A cooling fan draws air through slots in a cabinet's front wall. Warm air from inside the cabinet must not slip into its inlet, so the gap between wall and fan needs closing all round.

- Datum: the fan's axis at the wall's inner face.
- The slots cover 87 mm across and 80 mm in height about the axis.
- The fan's front flange is 92 x 92 mm with R4 corners. It begins 9.5 mm behind the wall and is 4 mm thick.
- On one side of the fan a plug socket begins 18 mm behind the wall.
- The deck lies 52 mm below the axis and may be touched.
- The wall belongs to a removable cover. It arrives straight from the front over its last 12 mm, and its distance varies a little from machine to machine.
- The part stays on the fan when the cover is off.
- Yearly need: 60.

Foam suits a gap that varies, and it gives way when the cover is pushed on. I cut the collar by laser from 15 mm sheet as a plain frame, which needs no tool at 60 a year, and glue it round the fan's flange.

The opening is the flange's own outline, 92 x 92 mm with R4 corners. It leaves all the slots free, since they cover only 87 x 80 mm.

Of the 15 mm, 10.5 mm stands in front of the flange. The gap is 9.5 mm, so the wall squeezes the foam by 1 mm. The remaining 4.5 mm wraps the flange's 4 mm edge and gives the glue its face. The collar then ends 14 mm behind the wall, clear of the plug socket.

Outside it measures 112 x 104 mm. The frame is 10 mm wide at the sides, but only 6 mm below, where the deck lies just 6 mm under the fan, and the same above.

CAD program (OpenSCAD, mm):

```openscad
// Intake collar. Foam round the fan's front flange, so that it draws through the cover's slots only.
// Drawn unsqueezed about the fan's axis: z = 0 is its front end, 1 mm in front of the wall's inner face, and z points into the cabinet.

$fn = 96;

FAN_SIZE = 92;
FAN_R = 4;
INTAKE_COLLAR = [112, 104, 6];
INTAKE_COLLAR_T = 15;

// A rounded rectangle [width, height, radius].
module rounded_rectangle(size) {
    offset(r = size[2])
        square([size[0] - 2 * size[2], size[1] - 2 * size[2]], center = true);
}

linear_extrude(height = INTAKE_COLLAR_T)
    difference() {
        rounded_rectangle(INTAKE_COLLAR);
        rounded_rectangle([FAN_SIZE, FAN_SIZE, FAN_R]);
    }
```
